Three identical servo motors drive our palletizing arm, and each needs the same mount between itself and an iron casting. That makes 1,200 mounts a year.

Casting side: a flat seat with a 140 mm bore, and four M10 threads on a 214 circle. At two places the seat lies in a 292 mm recess. Lubricant stands behind the bore and must stay there.

Motor side: flange 180 square and 230 over its corners, 18 thick, with a 114.3 mm pilot 3 high and four M12 clearance holes on a 200 circle. The terminal box overhangs the flange, starting 68 mm behind its mounting face. A 55 mm hub on the shaft turns at up to 3,000 rpm through your part.

The motor weighs 32 kg, lies on its side at two places and twists with 107 N m. Shield its flange joint from dust and knocks.

Loads are small; location and sealing rule. At 1,200 a year a steel die pays, so the cup is gravity-cast in A356 and heat-treated to T6. It is turned from both sides, the second time located on the finished spigot, which keeps the motor's pilot true to it.

The 140 mm spigot is 14 mm deep. It carries an O-ring groove, 4.15 mm wide and 2.4 deep, outside, and a 72 mm seat for the hub's lip seal inside. Lubricant meets a seal on both ways out.

The floor is 23 mm thick, because the motor's M12 × 40 screws leave 22 mm for threads in aluminium, nearly two diameters.

Outside, 288 mm fits the recess with 2 mm all round. The 244 mm bore clears the motor's corners by 7 mm. The wall stands 80 mm high and guards the flange joint from knocks, yet ends 11 mm short of the terminal box. Four M10 screws go through the floor, from inside the cup.

The wall alone doesn't keep dust out. Its mouth leaves 7 mm open at the flange's corners and 32 mm at its flats, and at the place where the motor stands upright, dust would fall in and stay. So each cup comes with a second piece, a ring of closed-cell foam: 20 mm thick, 246 mm outside, and slit once, where the terminal box is. The program draws it apart from the cup, as foam_ring. Inside, it is cut to the motor's body behind the flange, which is 180 mm square with its corners hollowed round the screws to a radius of 19.2 mm. The bore squeezes the ring by 1 mm all round, which holds it and shuts the slit. After the screws, the ring is slid along the motor with its slit spread round the box, and pressed in flush with the rim; its ends are tucked together under the box. It clears the screws' heads by 7 mm.

CAD program (CadQuery, mm):

```python
"""Motor cup, and the foam ring that closes its mouth round the motor."""

from math import cos, radians, sin
import cadquery as cq

CLEARANCE = {3: 3.4, 4: 4.5, 5: 5.5, 6: 6.6, 8: 9, 10: 11, 12: 13.5, 14: 15.5, 16: 17.5, 20: 23}
CUP_SCREW_ANGLES = tuple(range(68, 360, 90))  # clear of the motor's terminal box
LARGE_MOTOR_PILOT, LARGE_MOTOR_CIRCLE = 114.3, 200
GLAND_DEPTH = 2.4
GLAND_WIDTH = 4.15
CUP_D, CUP_BORE, CUP_FLOOR, CUP_HEIGHT, CUP_SPIGOT_D, CUP_SPIGOT, CUP_CIRCLE = 288, 244, 23, 80, 140, 14, 214
HUB_D = 55
HUB_SEAL_D = 72


def polar(radius, angle):
    return radius * cos(radians(angle)), radius * sin(radians(angle))


def ring(circle, angles):
    """Places on a bolt circle: at the given angles, or so many evenly spaced."""
    angles = [(k + 0.5) * 360 / angles for k in range(angles)] if isinstance(angles, int) else angles
    return [polar(circle / 2, a) for a in angles]


SLIP = 0.02  # the spigot's sliding fit takes twice this off its radius
CUP_PROFILE = [(HUB_SEAL_D / 2 + 1, -CUP_SPIGOT), (CUP_SPIGOT_D / 2 - 1, -CUP_SPIGOT), (CUP_SPIGOT_D / 2 - 2 * SLIP, 2 - CUP_SPIGOT), (CUP_SPIGOT_D / 2 - 2 * SLIP, 0),
               (CUP_D / 2 - 1, 0), (CUP_D / 2, 1), (CUP_D / 2, CUP_HEIGHT - 4), (CUP_D / 2 - 4, CUP_HEIGHT), (CUP_BORE / 2 + 1, CUP_HEIGHT), (CUP_BORE / 2, CUP_HEIGHT - 1),
               (CUP_BORE / 2, CUP_FLOOR), (LARGE_MOTOR_PILOT / 2 + 0.5, CUP_FLOOR), (LARGE_MOTOR_PILOT / 2, CUP_FLOOR - 0.5), (LARGE_MOTOR_PILOT / 2, CUP_FLOOR - 4),
               (HUB_D / 2 + 3, CUP_FLOOR - 4), (HUB_D / 2 + 3, 10 - CUP_SPIGOT), (HUB_SEAL_D / 2, 10 - CUP_SPIGOT), (HUB_SEAL_D / 2, 1 - CUP_SPIGOT)]
CUP_GROOVE = (CUP_SPIGOT_D - 2 * GLAND_DEPTH, -9, GLAND_WIDTH)  # root, from, width

root, start, width = CUP_GROOVE
groove = cq.Workplane("XY", origin=(0, 0, start)).circle(CUP_SPIGOT_D / 2 + 1).circle(root / 2).extrude(width)
floor = cq.Workplane("XY", origin=(0, 0, CUP_FLOOR))
screw_holes = floor.pushPoints(ring(CUP_CIRCLE, CUP_SCREW_ANGLES)).circle(CLEARANCE[10] / 2).extrude(-CUP_FLOOR)
motor_holes = floor.pushPoints(ring(LARGE_MOTOR_CIRCLE, 4)).circle(12 / 2).extrude(-CUP_FLOOR)

result = (
    cq.Workplane("XZ")
    .polyline(CUP_PROFILE)
    .close()
    .revolve(360, (0, 0, 0), (0, 1, 0))
    .cut(groove)
    .cut(screw_holes)
    .cut(motor_holes)
)  # the cup
```
